- Closes a drone's wing beside the inner end of the aileron, and holds the end of the upright web ahead of the aileron.
- Datum: aircraft centre line and nose; X aft, Y outboard.
- Aileron: inner end at Y 570, with 1 mm to be kept free.
- Web: 3 thick, its middle at X 614 here, swept back 4° toward the tip. It ends in a tenon 4 high, midway between the skins.
- Wing skins: 0.5 mm each. Outside, the wing is about 17 thick at X 604 and 6 at X 656; the trailing edge lies at X 673.
- A foam core fills the wing ahead of the web.
- Loads: hinge forces of a few newtons; handling at the open edge.
- One in each wing, 300 a year.

What matters here is a firm edge where the skins are cut open. The forces are small, so I use 3 mm birch plywood, laser-cut to the wing's inside contour with 0.16 mm a side for epoxy.

The rib reaches from X 604 to 656. It starts 10 mm ahead of the web's middle, which leaves about 8 mm of wood in front of the slot; the foam backs the skins from there on. It ends 17 mm short of the trailing edge, where it is only about 4.5 mm high. Further aft it would become a splinter.

The web's tenon enters a slot of 3.7 x 4.2 mm. The extra length fore and aft lets the web come in at its 4° sweep while the rib stays square to the span.

Its outer face lies at Y 569 and gives the aileron its 1 mm. The rib is flat and plain on both faces, so one pattern serves both wings.

The model, in CadQuery:

```python
"""Aileron rear rib.

In the rib's sketch and solid, x runs aft from the nose and y up from the wing's chord plane; z = 0 is the middle of the thickness, at the aircraft's Y 567.5.
The functions for the wing's shape keep the aircraft's axes: their y runs outboard and their z up.
"""

import math
import cadquery as cq

WING_WALL = 0.5
BOND = 0.16  # epoxy between a skin and what is bonded to it
PLY = 3
WING_TOP = [(0, 0), (1.5, 2.1), (7, 4.8), (19, 7.4), (35, 8.3), (52, 7.45), (68, 5.44), (76, 4.08), (84, 2.72), (92, 1.36), (100, 0)]
WING_BOTTOM = [(0, 0), (1.5, 1.3), (7, 2.4), (19, 2.9), (35, 2.65), (50, 2.1), (70, 1.26), (85, 0.63), (100, 0)]
EDGE = 1.1  # half the thickness of a trailing edge
RIB_END = 17  # ribs stop so far ahead of it
WING = dict(lead=[(1250, 686), (1243, 657), (1220, 616), (1150, 564), (1020, 515), (850, 474), (650, 442), (428, 408), (260, 385), (122, 371), (60, 365)],
            trail=(654, 0.033), top=WING_TOP, bottom=WING_BOTTOM, wall=WING_WALL, both_ways=True)
AILERON = dict(on=WING, hinge=((616, 570), (652, 1093)))
HINGE_GAP = 0.5
AILERON_RIB = 567.5
RIB_NOSE = 10
WEB_TENON = 4


def faired(table, at):
    """The table's values at a place, on curves that never overshoot and that leave the first row as a round end does."""
    run = [math.sqrt(abs(row[0] - table[0][0])) for row in table]
    s = math.sqrt(max((at - table[0][0]) * math.copysign(1, table[1][0] - table[0][0]), 0))
    k = min(sum(r <= s for r in run), len(run) - 1) - 1
    step, values = run[k + 1] - run[k], []
    t = (s - run[k]) / step
    for col in range(1, len(table[0])):
        rate = lambda i: (table[i + 1][col] - table[i][col]) / (run[i + 1] - run[i])
        rates = [(rate(max(i - 1, 0)), rate(min(i, len(run) - 2))) for i in (k, k + 1)]
        p, q = (2 * a * b / (a + b) if a * b > 0 else 0 for a, b in rates)
        values.append((1 - t) ** 2 * ((1 + 2 * t) * table[k][col] + t * step * p) + t * t * ((3 - 2 * t) * table[k + 1][col] + (t - 1) * step * q))
    return values


def spread(a, b, count):
    return [a + (b - a) * k / (count - 1) for k in range(count)]


def polar(r, degrees):
    return r * math.cos(math.radians(degrees)), r * math.sin(math.radians(degrees))


ROLL = [polar(1, a)[::-1] for a in range(-24, 91, 6)]  # a ball that rolls along the inside of a skin


def chord(surface, y):
    """Stations of the leading and the trailing edge."""
    return faired(surface["lead"], abs(y) if surface["both_ways"] else y)[0], surface["trail"][0] + surface["trail"][1] * y


def lean(surface, y):
    """How much further along X a wall reaches where the leading edge is swept."""
    return min(math.hypot(1, chord(surface, y + 0.5)[0] - chord(surface, y - 0.5)[0]), 8)


def skin_z(surface, x, y, side=1, inset=0):
    """Height of a flying surface's top (side 1) or bottom (-1), so far inside its face."""
    lead, trail = chord(surface, y)
    table, reach = surface["top" if side > 0 else "bottom"], inset * lean(surface, y)

    def face(x):
        u = max(x - lead, 0) / (trail - lead)
        return faired(table, 100 * u)[0] * (trail - lead) / 100 + EDGE * math.tanh(5 * math.sqrt(u))

    return side * (min(face(x - reach * s) - inset * c for s, c in ROLL) if inset else face(x))


def foil(surface, y, side, inset=0):
    """Points (x, z) along one side of a section, from the nose aft."""
    lead, trail = chord(surface, y)
    lead, trail = lead + inset * lean(surface, y), trail - inset
    places = [lead + (trail - lead) * t * t * (1.5 - t / 2) for t in spread(0, 1, 22)]
    return [(lead, 0)] + [(x, side * max(side * skin_z(surface, x, y, side, inset), 0.05)) for x in places[1:]]


def room(surface, x, y):
    """Bottom and top of what may be bonded between the skins."""
    return [skin_z(surface, x, y, side, surface["wall"] + BOND) for side in (-1, 1)]


def foil_solid(surface, y, inset, thick):
    """A section as (X, Z), evenly thick about z = 0, so that one piece serves left and right."""
    points = foil(surface, y, 1, inset)[::-1] + foil(surface, y, -1, inset)[1:]
    return (
        cq.Workplane("XY")
        .workplane(offset=-thick / 2)
        .spline(points, parameters=list(range(len(points))))
        .close()
        .extrude(thick)
    )


def rib(surface, y, start, thick=PLY):
    far = y + math.copysign(thick / 2, y)
    end = chord(surface, far)[1] - RIB_END
    limits = cq.Workplane("XY").box(end - start, 100, 2 * thick).translate(((start + end) / 2, 0, 0))
    return foil_solid(surface, far, surface["wall"] + BOND, thick).intersect(limits)


flap = AILERON
hinge_x, hinge_y = flap["hinge"][0]
web_x = hinge_x - HINGE_GAP
x = web_x - PLY / 2

# mortise for the web's tenon
tenon_z = sum(room(flap["on"], web_x, hinge_y)) / 2
mortise = cq.Workplane("XY").box(PLY + 0.7, WEB_TENON + 0.2, 2 * PLY).translate((x, tenon_z, 0))

result = rib(flap["on"], AILERON_RIB, x - RIB_NOSE).cut(mortise)
```
